- Large gear of a quadcopter's rotor drive: turns the rotor shaft and passes the rotor's lift into a bearing.
- Datum: outer face of that 4 x 8 x 3 mm ball bearing; heights away from it. The inner ring is 5.4 mm across, and the fixed outer ring starts at 6.8 mm.
- Shaft: 3.99 mm, with a knurl of 4.1 mm from 0.5 to 5.5 mm. Its 6 mm head seats at 5.5.
- Pinion: brass, 11 teeth, module 0.4, 20 degrees, shift +0.35, axis 16.2 mm away, from 1.0 to 5.5 mm. Ratio between 6 and 6.5.
- A post stands 14.9 mm from the axis.
- 0.05 N m, 4,600 rpm, lift 2.8 N from head to bearing. Runs dry.
- 400,000 a year.

Centres of 16.2 mm at module 0.4 make 81 teeth in all, so 70 here, a ratio of 6.36. The shift is -0.35 to match the pinion. The tips run at 14.26 mm radius, 0.6 mm inside the post. Acetal runs dry on brass and moulds finished teeth. The whole tooth ring lies in one half of the mould, so no flash crosses a flank.

The tooth force is 0.05 / 0.014 = 3.6 N over a 3.5 mm face. Rim and web are both about 1.4 mm thick, so the ring shrinks evenly.

A 5.8 mm nose, 1.5 mm long, rests on the inner ring and misses the outer one.  The 4.0 mm bore presses on the knurl.

The shaft's head must seat flat on the hub. The gate therefore sits on a small lug 4.1 mm from the axis, just outside the head.

CAD program (CadQuery, mm):

```python
"""Main gear. The bearing's outer face lies at z = 69, and the brief's heights run from there toward +z."""

import math
import cadquery as cq

PIN_DRAFT = 0.6
GATE_LAND = 1.8  # the width of a face that takes a pin gate
MODULE = 0.4
GEAR_TEETH = 70
SHIFT = 0.35
GEAR_BACKLASH = 0.08
TUBE_HEAD_Z = 69
GEAR_Z, GEAR_W, GEAR_HUB_D, GEAR_HUB_Z = 70.5, 3.5, 7.6, 74.5
GEAR_RIM_R, GEAR_WEB_T, GEAR_GATE_R = 12, 1.4, 4.1
KNURL_D = 4.1


def slope(degrees):
    return math.tan(math.radians(degrees))


def post(d, tip_z, root_z, at=(0, 0), draft=PIN_DRAFT):
    """A boss or core pin that is d across at its tip and grows toward its root."""
    length = abs(root_z - tip_z)
    return cq.Workplane(
        obj=cq.Solid.makeCone(
            d / 2, d / 2 + length * slope(draft), length, cq.Vector(*at, tip_z), cq.Vector(0, 0, root_z - tip_z)
        )
    )


def gear_outline(plane, teeth, shift, backlash):
    """Involute teeth at 20 degrees, the first on +x."""
    pressure, pitch_r = math.radians(20), MODULE * teeth / 2
    base_r, tip_r, root_r = pitch_r * math.cos(pressure), pitch_r + MODULE * (1 + shift), pitch_r - MODULE * (1.25 - shift)
    at_pitch = (MODULE * (math.pi / 2 + 2 * shift * math.tan(pressure)) - backlash) / (2 * pitch_r)
    middle_r = (root_r + tip_r) / 2

    def involute(angle):
        return math.tan(angle) - angle

    def half(r):
        return at_pitch + involute(pressure) - involute(math.acos(base_r / r))

    def point(r, way, tooth):
        a = 2 * math.pi * tooth / teeth + way * half(r)
        return r * math.cos(a), r * math.sin(a)

    outline = plane.moveTo(*point(root_r, -1, 0))
    for k in range(teeth):
        outline = (
            outline.threePointArc(point(middle_r, -1, k), point(tip_r, -1, k))
            .lineTo(*point(tip_r, 1, k))
            .threePointArc(point(middle_r, 1, k), point(root_r, 1, k))
        )
        if k < teeth - 1:
            outline = outline.lineTo(*point(root_r, -1, k + 1))
    return outline.close()


gear = (
    gear_outline(cq.Workplane("XY", origin=(0, 0, GEAR_Z)), GEAR_TEETH, -SHIFT, GEAR_BACKLASH)
    .extrude(GEAR_W)
    .rotate((0, 0, 0), (0, 0, 1), 180 / GEAR_TEETH)
)
for z in (GEAR_Z, GEAR_Z + (GEAR_W + GEAR_WEB_T) / 2):
    gear = gear.cut(cq.Workplane("XY", origin=(0, 0, z)).circle(GEAR_RIM_R).extrude((GEAR_W - GEAR_WEB_T) / 2))

base = cq.Workplane("XY", origin=(0, 0, GEAR_Z))
gear = gear.union(base.circle(GEAR_HUB_D / 2).extrude(GEAR_HUB_Z - GEAR_Z))
gear = gear.cut(base.polarArray(7, 0, 360, 6).circle(1.5).extrude(GEAR_W))
gear = gear.union(post(GATE_LAND, GEAR_HUB_Z, GEAR_Z + GEAR_W / 2, (GEAR_GATE_R, 0)))  # takes the gate, outside the seat of the shaft's head

head = cq.Workplane("XY", origin=(0, 0, TUBE_HEAD_Z))
gear = gear.union(head.circle(2.9).extrude(GEAR_Z - TUBE_HEAD_Z))
gear = gear.cut(head.circle(KNURL_D / 2 - 0.048).extrude(10))

result = gear
```
